This is the front left corner post of a test machine's frame, 730 mm high, and 20 are needed a year. Heights here are from its lower end. Three 60 x 60 rails butt against its right face, centred at 30, 398 and 700 mm, and two more against its rear face at 30 and 398 mm. A 30 x 30 bar meets the rear face at 715 mm, 15 mm in from the post's left side. All have cores tapped M8: the right-hand rails use the pair 15 mm below their centre, the rear ones the pair 15 mm above, each pair 30 mm apart, and the small bar its middle. Below the small bar, on its centre line, the edge of an 8 mm wall pane stands 8.6 mm deep in the post's rear face, from 419 to 709 mm. The post carries up to 1.7 kN down, indoors, with some meltwater. Nothing may stand out from its outer faces.

The rails are 60 mm square, so a 60 x 60 slotted 6063 profile meets them flush, and one of its slots, 8.3 mm wide and 9 mm deep, takes the pane. The other slots stay free for later fittings. It is sawn to 730 mm and drilled. The load is no issue: 1.7 kN on about 1,260 mm² is 1.3 MPa.

Long M8 screws pass right through the post into the rails' cores, so the corner needs no brackets. There are eleven holes of 9 mm: six from the left face and five from the front. Each lies on a slot's centre line and has a 14 mm counterbore, 9 mm deep. The head bears on the slot's floor and ends 1 mm below the face. An M8 x 70 screw then has 51 mm of post to cross and 19 mm left for the thread.

The two directions would collide at one level. With the cores as given, their holes lie 30 mm apart in height and pass each other.

The part in FreeCAD (millimetres):

```python
"""Front left post, about its middle: x to the right, y to the rear, z up. The levels named _Z count from the floor, 90 below its lower end."""

import FreeCAD as App
import Part
from FreeCAD import Vector

X = Vector(1, 0, 0)
Y = Vector(0, 1, 0)
BOTH = (-1, 1)
CLEARANCE, COUNTERBORE = 9, 14  # M8: clearance hole, counterbore
MOUTH, LIP, ROOM, DEPTH, CORE = 8.3, 2.5, 16, 9, 6.8  # slot: mouth, lip, room, depth, core hole
POST = 60
BASE_Z, MIDDLE_TOP, RIM_Z = 90, 518, 820
CELL = 30
SLOT_OFF = CELL / 2  # a 60 profile's slots, off its middle
BOTTOM_Z, MIDDLE_Z, TOP_Z, RIM_BAR_Z = BASE_Z + POST / 2, MIDDLE_TOP - POST / 2, RIM_Z - POST / 2, RIM_Z - CELL / 2
POST_Z = (BASE_Z + RIM_Z) / 2
LENGTH = RIM_Z - BASE_Z


def four_sided(quarter):
    """A closed wire at the post's lower end, from the points of one quarter repeated about the middle."""
    points = []
    for _ in range(4):
        points += quarter
        quarter = [(-y, x) for x, y in quarter]
    return Part.makePolygon([Vector(x, y, -LENGTH / 2) for x, y in points + points[:1]])


def slotted_section():
    half = [(MOUTH / 2 + 0.5, 0), (MOUTH / 2, 0.5), (MOUTH / 2, LIP), (ROOM / 2, LIP), (ROOM / 2, DEPTH - (ROOM - MOUTH) / 2), (MOUTH / 2, DEPTH)]
    slot = [(-u, v) for u, v in half] + half[::-1]
    side = [(-POST / 2, -POST / 2)] + [(s * SLOT_OFF + u, v - POST / 2) for s in BOTH for u, v in slot]
    wide = 0.3 * CELL
    arm = [(SLOT_OFF + DEPTH, MOUTH / 2), (SLOT_OFF + DEPTH - wide + MOUTH / 2, wide)]
    hollow = arm + [(wide, wide)] + [(v, u) for u, v in reversed(arm)]
    cores = [Part.Wire(Part.makeCircle(CORE / 2, Vector(s * SLOT_OFF, t * SLOT_OFF, -LENGTH / 2))) for s in BOTH for t in BOTH]
    return Part.makeFace([four_sided(side), four_sided(hollow)] + cores, "Part::FaceMakerBullseye")


def cross_hole(at, along):
    """For an end screw through a bar, by a point on its middle plane; the head bears on the slot's floor."""
    start = Vector(-POST / 2, 0, 0)
    hole = Part.makeCylinder(CLEARANCE / 2, POST, start, X)
    hole = hole.fuse(Part.makeCylinder(COUNTERBORE / 2, DEPTH, start, X))
    hole.Placement = App.Placement(Vector(*at), App.Rotation(X, along))
    return hole


post = slotted_section().extrude(Vector(0, 0, LENGTH))
corners = [e for e in post.Edges
           if abs(abs(e.CenterOfMass.x) - POST / 2) < 1e-4 and abs(abs(e.CenterOfMass.y) - POST / 2) < 1e-4]
post = post.makeFillet(2, corners)

# its screws come from the two outer faces
holes = [cross_hole((0, s * SLOT_OFF, z - SLOT_OFF - POST_Z), X) for z in (BOTTOM_Z, MIDDLE_Z, TOP_Z) for s in BOTH]
holes += [cross_hole((s * SLOT_OFF, 0, z + SLOT_OFF - POST_Z), Y) for z in (BOTTOM_Z, MIDDLE_Z) for s in BOTH]
holes += [cross_hole((-SLOT_OFF, 0, RIM_BAR_Z - POST_Z), Y)]

result = post.cut(holes).removeSplitter()
Part.show(result)
```
